On a cooking robot's head, a flat upright plate carries a circuit board, a hose fitting and their leads. A hood has to cover them on the side that guests see.

Sizes in mm, from the plate's centre hole: x toward the plate's foot, y across, z off its face.
- The plate spans x = -160 to 92 and y = ±47. A window that ends at x = -95 must stay visible.
- To be covered: a board from x = -64 to -22 and y = ±31; a fitting of 6 radius at x = 76; leads up to z = 56.
- Four M3 hexagon pillars at x = -80 and 62, y = ±28, are screwed to the plate from behind. They end at z = 50, each with an M3 stud 8 long that the hood must hold.
- A gasket under the rim, 1 thick when squeezed.
- Broth splashes and hosing, IP65; quick arm moves.
- Staff pull it off by hand once the screws are out.
- One per robot, 1,000 robots a year.

The outline is 180 x 76 mm, which ends 5 mm short of the window and 2 mm inside the plate's foot. I mould it in PC-ABS with 2.5 mm walls and 1.1° of draft, gated at the rim, where guests don't see the mark.

No screw shows in front, because the pillars are held from inside. Four bosses hang from the roof and end 49 mm above the rim. With the 1 mm gasket they meet the pillars at 50, so the pillars set the gasket's squeeze. Each boss has a hole 13.5 mm deep, 4 mm wide at its mouth for a heat-set M3 insert, so the 8 mm stud doesn't bottom. The bosses are only 7.6 mm across, with a 1 mm fillet at the root, and stand clear of the walls, which limits sink marks on the face.

The hood is 66 mm high. Staff pull it off by its long sides, which a hand spans at 76 mm. The front has a notch of 32 x 9 mm, 6 deep, which is no handle: its walls open outward with the draft, so fingers can't hook behind them. The wall follows it inward, and its underside still clears the leads by 2.5 mm. A shallow seam line crosses the middle.

The model, in build123d:

```python
"""Hood. z = 0 on its rim."""

import math
from build123d import *

def oblong(u0, u1, v0, v1, r):
    """A rectangular outline with corners of radius r."""
    return ((u0 + r, v0 + r, r), (u1 - r, v0 + r, r), (u1 - r, v1 - r, r), (u0 + r, v1 - r, r))


def grid(us, vs):
    return [(u, v) for u in us for v in vs]


DRAFT = math.tan(math.radians(1.1))
GASKET = 1
HOOD_WALL = 2.5
PILLAR = 50
HOOD_L, HOOD_W, HOOD_H, HOOD_NOTCH, HOOD_BOSS = 180, 76, 66, (32, 9, 6), 7.6
HOOD = oblong(-HOOD_L / 2, HOOD_L / 2, -HOOD_W / 2, HOOD_W / 2, 5.5)
HOOD_SCREWS = grid((-80, 62), (-28, 28))  # from behind


def sense(way):
    return 1 if way[0] == "+" else -1


def plan(way, level):
    """The plane across an axis at that coordinate; its u and v are the two other axes in their order."""
    return {"X": Plane.YZ.offset(level), "Y": Plane.XZ.offset(-level), "Z": Plane.XY.offset(level)}[way[-1]]


def outward(way):
    return Vector(*(sense(way) * (axis == way[1]) for axis in "XYZ"))


def on(way, level, at=(0, 0), turn=0):
    """A place on the face that looks along way: z points out of it, x lies at turn from the plan's u."""
    flat, t = plan(way, level), math.radians(turn)
    return Plane(flat.from_local_coords(tuple(at)), flat.x_dir * math.cos(t) + flat.y_dir * math.sin(t), outward(way)).location


def hull(outline, inset=0):
    """The wire of an outline, drawn inset inside it."""
    circles = [(Vector(u, v), r - inset) for u, v, r in outline]
    if len(circles) == 1:
        return Wire.make_circle(circles[0][1], Plane(circles[0][0]))
    turns = [math.atan2((b - a).Y, (b - a).X) - math.acos((r - s) / (b - a).length) for (a, r), (b, s) in zip(circles, circles[1:] + circles[:1])]
    spot = lambda circle, t: circle[0] + Vector(math.cos(t), math.sin(t)) * circle[1]
    edges = []
    for k, circle in enumerate(circles):
        start = turns[k - 1]
        end = start + (turns[k] - start) % math.tau
        edges.append(Edge.make_three_point_arc(spot(circle, start), spot(circle, (start + end) / 2), spot(circle, end)))
        edges.append(Edge.make_line(spot(circle, end), spot(circles[(k + 1) % len(circles)], end)))
    return Wire(edges)


def pillow(way, outline, levels, ruled=False):
    """A loft through an outline at levels (coordinate, inset)."""
    return Solid.make_loft([plan(way, level) * hull(outline, inset) for level, inset in levels], ruled)


def softened(solid, way, levels, radius):
    """The solid with the edges that lie at those levels rounded."""
    k = "XYZ".index(way[-1])
    flat = lambda edge, level: all(abs(tuple(edge @ t)[k] - level) < 1e-4 for t in (0, 0.5, 1))
    return solid.fillet(radius, [e for e in solid.edges() if any(flat(e, level) for level in levels)]) if radius else solid


def pad(way, outline, start, end, edge=0, inset=0):
    """An outline drawn with draft from start to end, where its edge is rounded."""
    return softened(pillow(way, outline, [(start, inset), (end, inset + DRAFT * abs(end - start))], True), way, [end], edge)


def spindle(place, profile, radius=0):
    """A solid of revolution about a place's z through (diameter, z), with its corners rounded."""
    corners = [(0, 0, profile[0][1]), *[(d / 2, 0, z) for d, z in profile if d], (0, 0, profile[-1][1])]
    face = Face(Wire.make_polygon(corners))
    if radius:
        face = face.fillet_2d(radius, [v for v in face.vertices() if v.X > 1e-6])
    return place * Solid.revolve(face, 360, Axis.Z)


def disc(d, at=(0, 0)):
    return ((*at, d / 2),)


def moulded_shell(outline, height):
    """An open box with even walls and draft; z = 0 on its rim."""
    add(pad("Z", outline, 0, height, 1.5 * HOOD_WALL))
    add(pad("Z", outline, 0, height - HOOD_WALL, HOOD_WALL / 2, HOOD_WALL), mode=Mode.SUBTRACT)


(length, width, depth), roof, boss = HOOD_NOTCH, HOOD_H - HOOD_WALL, PILLAR - GASKET
notch = [(0, k * (length - width) / 2, width / 2) for k in (-1, 1)]
with BuildPart() as hood:
    moulded_shell(HOOD, HOOD_H)
    add([pad("Z", disc(HOOD_BOSS, p), roof, boss) for p in HOOD_SCREWS])
    add(pad("Z", notch, roof, roof - depth, 1.5 * HOOD_WALL, -HOOD_WALL))
    ceiling = hood.faces().filter_by(Plane.XY).filter_by_position(Axis.Z, roof - 0.1, roof + 0.1).sort_by(SortBy.AREA)[-1]
    fillet([edge for wire in ceiling.inner_wires() for edge in wire.edges()], 1)
    add([spindle(on("-Z", boss, p), [(4, 0), (4, -6), (3.7, 1 + boss - roof)]) for p in HOOD_SCREWS], mode=Mode.SUBTRACT)  # for M3 heat-set inserts
    add(pad("Z", notch, HOOD_H, HOOD_H - depth, HOOD_WALL / 2), mode=Mode.SUBTRACT)  # notch and seam across its middle
    with BuildSketch(Plane.XY.offset(HOOD_H)):
        Rectangle(1.2, HOOD_W)
    extrude(amount=-0.6, mode=Mode.SUBTRACT)

result = hood.part
```
